In a robot's neck and in both its shoulders, this part joins a servo's horn to the head or arm and relieves the servo's shaft of knocks. From the horn's face, which is 16 mm across with a 3.94 mm spigot 1.2 high and four M2 threads on a 12 mm circle, a ring bearing (20 x 27 x 4, inner ring 22.4 outside) sits between 2 and 6 mm; the driven link then slips over with a 20.2 mm bore that ends at 12.6, where a 17 mm recess in its floor goes on to 14.5 for the heads of the horn's screws, and two M2 screws enter from opposite sides at 10.3. The torque reaches 0.93 N m at stall, the head weighs 0.6 kg, and 180 are needed a year.

Bearing seat, link seat and spigot hole must share one axis, or the head wobbles. So this is a turned part, made from 6061 bar in one chucking.

The outside is a single 19.99 mm journal that slides into the bearing and on into the link. Below it a 22 mm collar, 2 mm high, holds the inner ring at its height. It is smaller than that ring's outside, so it can't rub on the shield. The link presses on the ring from above.

A 4 mm bore finds the horn's spigot. Four 2.2 mm holes run the full 12.5 mm for long M2 screws into the horn. The link's two screws enter one cross hole, tapped from both sides, and pass between the horn's screws. At stall each takes 0.93 / 0.02 = 47 N at the journal's surface. The far end stops 0.1 mm short of the link's floor and has a 0.5 mm chamfer.

The model, in CadQuery:

```python
"""Turntable hub."""

import cadquery as cq

M2 = 2.2
HORN_PCD = 12
HORN_CENTRE = 4
RING_BORE = 20
RING_W = 4
HOUSING_H = 7
HUB_START, HUB_L, HUB_COLLAR, HUB_BORE, HUB_CROSS = 1, 12.5, 22, HORN_CENTRE, 10.3
HUB_D = RING_BORE - 0.01
COLLAR_H = HOUSING_H - RING_W - HUB_START

hub = (
    cq.Workplane("XY")
    .circle(HUB_COLLAR / 2)
    .extrude(COLLAR_H)
    .faces(">Z")
    .workplane()
    .circle(HUB_D / 2)
    .extrude(HUB_L - COLLAR_H)
    .faces(">Z")
    .edges()
    .chamfer(0.5)
    .faces(">Z")
    .workplane()
    .hole(HUB_BORE)
    .faces(">Z")
    .workplane()
    .polarArray(HORN_PCD / 2, 45, 360, 4)
    .hole(M2)
)

cross_hole = cq.Workplane("XZ").center(0, HUB_CROSS).circle(2 / 2).extrude(HUB_COLLAR / 2, both=True)  # M2

result = hub.cut(cross_hole)
```
